- Closes the blades of a mower deck at the rear and round both rear corners, and keeps a rubber flap out of them.
- Datum: the deck's rear outer face, its middle plane, and the lower edge of its rim.
- Deck: 800 mm wide outside, 2 mm steel, outer corner radius 110 mm, rim straight for 40 mm upward. A 4 mm rubber flap lies inside the rim and has to be clamped there. It ends 142 mm ahead; from 143 mm a front skirt of the same rubber carries on, and is clamped in the same way.
- Rim holes for M6, 12 mm above the edge: at the rear 85 and 255 mm each side of the middle; on each side 125 and 173 mm ahead.
- A similar guard for the front begins 220.5 mm ahead.
- Blade tips reach 21 mm below the rim's edge, and come within 27 mm of the rear face and 42 mm of the sides.
- Stones strike at up to 58 m/s.
- Volume: 200 a year.

Rubber alone won't stop a stone, so steel has to stand between it and the blades. The same strip can act as the clamp bar for the flap, which saves a part.

I use a U of 2 mm S235, laser-cut flat with its holes, the corners rolled, then powder coated. Its outer face lies 6 mm inside the deck's, behind shell and rubber, so the corners have an outer radius of 104 mm. Its inner face is 8 mm in, which leaves about 19 mm to the nearest blade tip.

The band is 48 mm high. It starts 26 mm below the rim, 5 mm lower than the lowest tip, and ends 22 mm above the edge, so it overlaps the rim well past the screws. The ends stop 1 mm short of the front guard.

Eight 6.6 mm holes match the rim. Whether 2 mm stops a stone at full speed has to be shown in a thrown-object test.

The model, in CadQuery:

```python
"""Rear guard.

x points ahead and z up; the deck's rear outer face lies at x = 617, its middle plane at y = 0, and the lower edge of its rim at z = 50.
"""

import cadquery as cq

CLEAR = {3: 3.4, 4: 4.5, 5: 5.5, 6: 6.6, 8: 9, 10: 11, 12: 13.5}
DECK_REAR = 617
DECK_FRONT = 1200
DECK_HALF = 400
DECK_T = 2
DECK_CORNERS = (110, 90)
SKIRT_T = 4
SKIRT_TOP = 72
SKIRT_SCREW_Z = 62
SKIRT_SIDE_XS, SKIRT_END_YS = (790, 884, 1046, 1096), (-255, -85, 85, 255)
FLAP_SIDE_X = 742  # the flap runs round both rear corners and meets the skirt
BAND_T, BAND_LOW, BAND_JOINT = 2, 24, 837  # steel all round inside the rubber, to 5 mm below the lowest blade tip

RIM_XS = (FLAP_SIDE_X, *SKIRT_SIDE_XS)


def rim_holes():
    """For the screws that clamp the rubber between the deck's rim and the guards."""
    sides = (
        cq.Workplane("XZ", origin=(0, 0, SKIRT_SCREW_Z))
        .pushPoints([(x, 0) for x in RIM_XS])
        .circle(CLEAR[6] / 2)
        .extrude(DECK_HALF + 1, both=True)
    )
    ends = (
        cq.Workplane("YZ", origin=(DECK_REAR - 1, 0, SKIRT_SCREW_Z))
        .pushPoints([(y, 0) for y in SKIRT_END_YS])
        .circle(CLEAR[6] / 2)
        .extrude(DECK_FRONT - DECK_REAR + 2)
    )
    return sides, ends


BAND_INSET = DECK_T + SKIRT_T
ends = BAND_JOINT - 0.5


def block(inset):
    """The space within the deck's rear outline, moved in by inset, as far as the band's ends."""
    x = DECK_REAR + inset
    return (
        cq.Workplane("XY", origin=(x, 0, BAND_LOW))
        .box(ends - x, 2 * (DECK_HALF - inset), SKIRT_TOP - BAND_LOW, centered=(False, True, False))
        .edges("|Z and <X")
        .fillet(DECK_CORNERS[0] - inset)
    )


band = block(BAND_INSET).cut(block(BAND_INSET + BAND_T))
for holes in rim_holes():
    band = band.cut(holes)

result = band
```
